This frame carries four disposable combs and moves them up and down, with quick strokes for mixing. Datum: centre line, middle of the comb's eight sleeves, frame underside.

- Combs lie front to back at ±39 and ±93. Each has a flange 12 wide and 1.2 thick, ending 44 behind with 5 mm corners, and sleeves 6 across below it at 9 pitch. They slide in from the front by gloved hand and stop at the rear.
- Magnet rods, 3.5 across, enter every sleeve from above.
- Each comb's catch spring is held below by an M3 screw, 52.5 behind. Its nose, 8 wide, reaches up into the comb 40 behind.
- Lift plate: its face is 62 behind. M3 screws at ±54 and 2.5 dowels at ±44, all 5 up. The frame must come back to place after removal.
- Shipping screw: M3, at -76, 5 up.
- The rod frame comes down to 9 above the underside.

A stalled drive pushes with 115 N. 600 a year.

With 9 mm of height allowed, I mill the frame from 8 mm of 6061. From below that gives a 1.2 lip, a 1.6 slot for the comb and 5.2 of metal above.

The T-slots are 12.4 wide, so combs have 0.4 play in width and height. A 10 mm T-cutter leaves the 5 mm end corners that the combs need. The neck below is 9 wide for the sleeves and the catch springs, and 45 degree mouths help a gloved hand. Openings of 9 x 76 let the rods through.

Three windows remove metal between the slots, since the frame is shaken; beams about 17 wide remain, with a rod opening through each.

One dowel fits a round hole, the other a slot 4.5 long, so small errors in their spacing don't bind. The two M3 screws are the weak point: a stall on the front sleeves, 31.5 forward of the middle, pulls each with 115 x 93.5 / (2 x 3) = 1.8 kN.

CAD program (CadQuery, mm):

```python
"""Sleeve frame."""

import cadquery as cq

CLEAR3 = 3.4
WELL = 9
NEST_X = 66
ROD_X = [side * NEST_X + k * 3 * WELL for side in (-1, 1) for k in (-1, 1)]
SLEEVE_FRAME_T = 8
SLEEVE_FRAME_W = 204
FRAME_FRONT, FRAME_BACK, FRAME_BAR, FRAME_SCREW_X = -46, 62, 7, 54
WINDOWS = [(-NEST_X, 37), (0, 61), (NEST_X, 37)]
T_LIP, T_HIGH, T_WIDE, T_NECK, T_END, T_NECK_END, T_CORNER, T_FLARE = 1.2, 1.6, 12.4, 9, 44, 46.5, 5, 0.9
COMB_W = 12
COMB_CATCH = 40
CATCH_NOSE = 12.5
DOWEL_D, DOWEL_L, DOWEL_X, TRANSIT_X = 2.5, 8, 44, -76
DOWEL_DEPTH, DOWEL_SLOT = DOWEL_L / 2 + 1.5, DOWEL_D + 2
LIFT_DROP = 20
FRAME_SCREW_Z = -17
SLEEVE_SCREW_Z = SLEEVE_FRAME_T - LIFT_DROP - FRAME_SCREW_Z


def rounded(points, width, length, corner, t, z=0):
    """Upright blocks with rounded corners, centred on these points."""
    return (
        cq.Workplane("XY", origin=(0, 0, z))
        .pushPoints(points)
        .rect(width, length)
        .extrude(t)
        .edges("|Z")
        .fillet(corner)
    )


def frame_blank(width, t, screw_z):
    """A plate with three windows, dowelled and screwed to its lift plate from inside the outer two."""
    blank = rounded([(0, (FRAME_FRONT + FRAME_BACK) / 2)], width, FRAME_BACK - FRAME_FRONT, 1, t)
    window_l = FRAME_BACK - FRAME_BAR - FRAME_FRONT - 4
    for x, w in WINDOWS:
        blank = blank.cut(rounded([(x, FRAME_FRONT + 4 + window_l / 2)], w, window_l, 3.2, t))

    back = cq.Workplane("XZ", origin=(0, FRAME_BACK, screw_z))
    screws = back.pushPoints([(-FRAME_SCREW_X, 0), (FRAME_SCREW_X, 0)]).circle(CLEAR3 / 2).extrude(FRAME_BAR)
    dowel = back.pushPoints([(-DOWEL_X, 0)]).circle(DOWEL_D / 2).extrude(DOWEL_DEPTH)
    # the second dowel only levels the frame
    slot = back.pushPoints([(DOWEL_X, 0)]).slot2D(DOWEL_SLOT, DOWEL_D).extrude(DOWEL_DEPTH)
    transit = back.pushPoints([(TRANSIT_X, 0)]).circle(3 / 2).extrude(FRAME_BAR)
    return blank.cut(screws).cut(dowel).cut(slot).cut(transit)


frame = frame_blank(SLEEVE_FRAME_W, SLEEVE_FRAME_T, SLEEVE_SCREW_Z)

slot_l = T_END - FRAME_FRONT + 10
for width, corner, end, z, high in ((T_NECK, 3.2, T_NECK_END, 0, T_LIP), (T_WIDE, T_CORNER, T_END, T_LIP, T_HIGH)):
    frame = frame.cut(rounded([(x, end - slot_l / 2) for x in ROD_X], width, slot_l, corner, high, z))

# the rods pass here
frame = frame.cut(rounded([(x, 0) for x in ROD_X], T_NECK, 8 * WELL + 4, 3.2, SLEEVE_FRAME_T))

front = cq.Workplane("XZ", origin=(0, FRAME_FRONT, 0))
for x, w in WINDOWS:
    frame = frame.cut(front.pushPoints([(x, SLEEVE_FRAME_T / 2)]).slot2D(w - 1, 4).extrude(-8))

# flared mouths lead the combs in
mouth_h = T_HIGH + 2 * T_FLARE
frame = frame.cut(
    front.pushPoints([(x, T_LIP + T_HIGH / 2) for x in ROD_X])
    .slot2D(COMB_W + mouth_h, mouth_h)
    .extrude(-T_HIGH, taper=45)
)

frame = frame.cut(
    cq.Workplane("XY")
    .pushPoints([(x, COMB_CATCH + CATCH_NOSE) for x in ROD_X])
    .circle(3 / 2)
    .extrude(SLEEVE_FRAME_T)
)

result = frame
```
